A small pneumatic cart wheel has a rim split at the tyre's middle plane, so that the tyre and inner tube can be fitted without levers. This is the outboard half. From that plane, where it meets the flat web of the other half, the tyre's bead needs a seat of 101.6 mm diameter and a flange face 25 mm out. A hub tube of 40 mm outside diameter passes through the centre. The other half has four 6.6 mm bolt holes on a 61 mm circle. The tube's valve needs an 11.5 mm hole; its axis starts 48 mm from the wheel's centre at the middle plane and leans 35° inward. The tyre runs at 2 bar, and a kerb drop puts 1.8 kN on the wheel. Wet grass and gravel are normal. Make 80,000 a year.

For 80,000 dished rings a year I draw the half from 2 mm DC01 sheet, pierce it afterwards so that the holes stay round, and zinc plate it.

The flat web lies on the other half's web, with four 6.6 mm holes for M6 bolts. The centre hole is 40.4 mm, so it slips over the hub and centres on it. That leaves 7 mm of metal between hub and bolt holes.

Outside the bolts the web rises as a cone to the 101.6 mm bead seat. The cone faces the leaning valve within about 8° of square, so the valve's hole goes there, pierced by a cam punch.

The flange turns out at 25 mm and its lip flares at 45° to 131 mm diameter, which keeps the sheet's cut edge away from the tyre's bead. Inside bend radii are 5.5 mm, nearly three thicknesses, so the sheet draws without tearing.

CAD program (FreeCAD, mm):

```python
"""Outer rim."""

import math

import FreeCAD as App
import Part
from FreeCAD import Vector

M6_HOLE = 6.6
RIM_T, RIM_BEND, RIM_WEB_R, RIM_WELL, RIM_HALF = 2, 6.5, 40, 10, 26
RIM_SEAT_R = (101.6 - RIM_T) / 2  # bead seat of a 4 in tyre
RIM_FLANGE_R, RIM_LIP, RIM_R = 60, 9, 65.5
RIM_BOLT_R = 30.5
RIM_BOLTS = 4
VALVE_R = 48
VALVE_HOLE = 11.5
VALVE_L = 34
VALVE_LEAN = 35
HUB_HOLE = 40.4
RIM_PATH = [(HUB_HOLE / 2, RIM_T / 2), (RIM_WEB_R, RIM_T / 2), (RIM_SEAT_R, RIM_WELL), (RIM_SEAT_R, RIM_HALF),
            (RIM_FLANGE_R, RIM_HALF), (RIM_FLANGE_R + RIM_LIP, RIM_HALF + RIM_LIP)]


def band_side(path, radius, offset):
    """One side of a formed sheet: its start, three points for each bend, its end."""
    corners = [Vector(x, 0, z) for x, z in path]
    runs = [(b - a).normalize() for a, b in zip(corners, corners[1:])]
    normals = [Vector(-u.z, 0, u.x) for u in runs]
    points = [corners[0] + normals[0] * offset]
    for p, u, v, m, n in zip(corners[1:], runs, runs[1:], normals, normals[1:]):
        half = u.getAngle(v) / 2
        setback = radius * math.tan(half)
        middle = p + (v - u).normalize() * (radius / math.cos(half) - radius)
        points += [p - u * setback + m * offset,
                   middle + (m + n).normalize() * offset,
                   p + v * setback + n * offset]
    points.append(corners[-1] + normals[-1] * offset)
    return points


def band(path, radius, thickness):
    """The section of a formed sheet, from the corners of its middle line."""
    upper = band_side(path, radius, thickness / 2)
    lower = band_side(path, radius, -thickness / 2)[::-1]
    edges = []
    last = lower[-1]
    for side in (upper, lower):
        edges.append(Part.LineSegment(last, side[0]).toShape())
        last = side[0]
        for i in range(1, len(side) - 1, 3):
            edges.append(Part.LineSegment(last, side[i]).toShape())
            edges.append(Part.Arc(side[i], side[i + 1], side[i + 2]).toShape())
            last = side[i + 2]
        edges.append(Part.LineSegment(last, side[-1]).toShape())
        last = side[-1]
    return Part.Face(Part.Wire(edges))


def make_inner_rim():
    rim = band(RIM_PATH, RIM_BEND, RIM_T).revolve(Vector(0, 0, 0), Vector(0, 0, 1), 360)
    rim = rim.common(Part.makeCylinder(RIM_R, 2 * RIM_R, Vector(0, 0, -RIM_R)))
    for i in range(RIM_BOLTS):
        angle = math.radians(180 / RIM_BOLTS + i * 360 / RIM_BOLTS)
        center = Vector(RIM_BOLT_R * math.cos(angle), RIM_BOLT_R * math.sin(angle), -RIM_T)
        rim = rim.cut(Part.makeCylinder(M6_HOLE / 2, 3 * RIM_T, center))
    return rim


lean = math.radians(VALVE_LEAN)
valve_hole = Part.makeCylinder(VALVE_HOLE / 2, VALVE_L, Vector(VALVE_R, 0, 0),
                               Vector(-math.sin(lean), 0, math.cos(lean)))

result = make_inner_rim().cut(valve_hole)
Part.show(result)
```
